One shaft carries each propeller of a toy quadcopter, and there are four per aircraft, so 800,000 a year. Take the underside of the lower bush as zero, z up.

The two oiled bronze bushes have 1.5 bores and lie at z 0 to 2.0 and 3.4 to 5.4. The shaft goes in from below. A plastic gear is then pressed on from above, its 1.32 bore at z 5.7 to 7.9. The propeller's hub follows, also 1.32, with a blind bore that ends at z 12.4. Below zero there is a round hole, 3.0 across, in which the shaft may reach down to -1.2, including 0.3 of end play.

It turns at up to 14,000 rpm with 2.5 mN m, while the propeller pulls upward with 0.34 N. Crashes matter more: allow for 20 N sideways on the hub at z 13. Indoor air, no grease.

A crash decides the steel. The worst section is the knurl's core just above the upper bush. Taking it as 1.3 across, 20 N x 7 mm on 0.216 mm³ is about 650 MPa. Soft wire would stay bent. Boron steel 23MnB4 can be headed cold, and then hardened and tempered to 38 HRC it has room to spare and is still tough.

The head, 2.4 across and 0.7 thick, takes the propeller's pull against the lower bush, so no clip or washer is needed. It leaves 0.3 all round in its hole. The journal is ground to 1.46, for 0.04 of play in the bushes.

Above z 5.7 the shaft is knurled to 1.42. That still passes the bushes from below, yet is 0.1 larger than the bores of gear and hub, so its ridges bite in. I leave out a shoulder for the gear, as it would put a notch where the bending is greatest. The end is chamfered to start the hub, and the finished shaft is blackened.

The model, in CadQuery:

```python
"""Rotor shaft, with z 0 at the underside of the lower bush. The heights below count from the floor the aircraft stands on, 22.6 lower."""

import cadquery as cq

FLOOR = 0.8
PLAY = 0.2  # under the motor
POD_Z = 21.8
POD_FLOOR = POD_Z + FLOOR
TUBE_Z = 5.3
MOTOR_L = 20
MOTOR_Z = TUBE_Z + FLOOR + PLAY + MOTOR_L  # front face
PLATE_TOP = MOTOR_Z + FLOOR
BUSH_PROUD = 0.2
BEARING_TOP = PLATE_TOP + 0.7  # inside the gear's rim
SHAFT_D = 1.46
KNURL_D = 1.42  # just passes the bushes: no shoulder where a knock on the hub bends the shaft most
SHAFT_HEAD_D = 2.4
SHAFT_HEAD_H = 0.7
SHAFT_Z = POD_FLOOR  # under the lower bush
END_PLAY = 0.3  # set by a shim between head and lower bush while the gear is pressed home
WEB_Z = BEARING_TOP + BUSH_PROUD + END_PLAY  # underside of the gear's web
SHAFT_TOP = 35


def shaft_profile(journal):
    """Thrust head, journal, and the knurled end for gear and propeller."""
    head, end = SHAFT_HEAD_D / 2, KNURL_D / 2
    journal_end, top = WEB_Z - SHAFT_Z, SHAFT_TOP - SHAFT_Z
    return [(0, -SHAFT_HEAD_H), (head - 0.2, -SHAFT_HEAD_H), (head, 0.2 - SHAFT_HEAD_H), (head, 0), (journal / 2, 0), (journal / 2, journal_end),
            (end, journal_end + 0.25), (end, top - 0.3), (end - 0.15, top), (0, top)]


result = cq.Workplane("XZ").polyline(shaft_profile(SHAFT_D)).close().revolve(360, (0, 0), (0, 1))
```
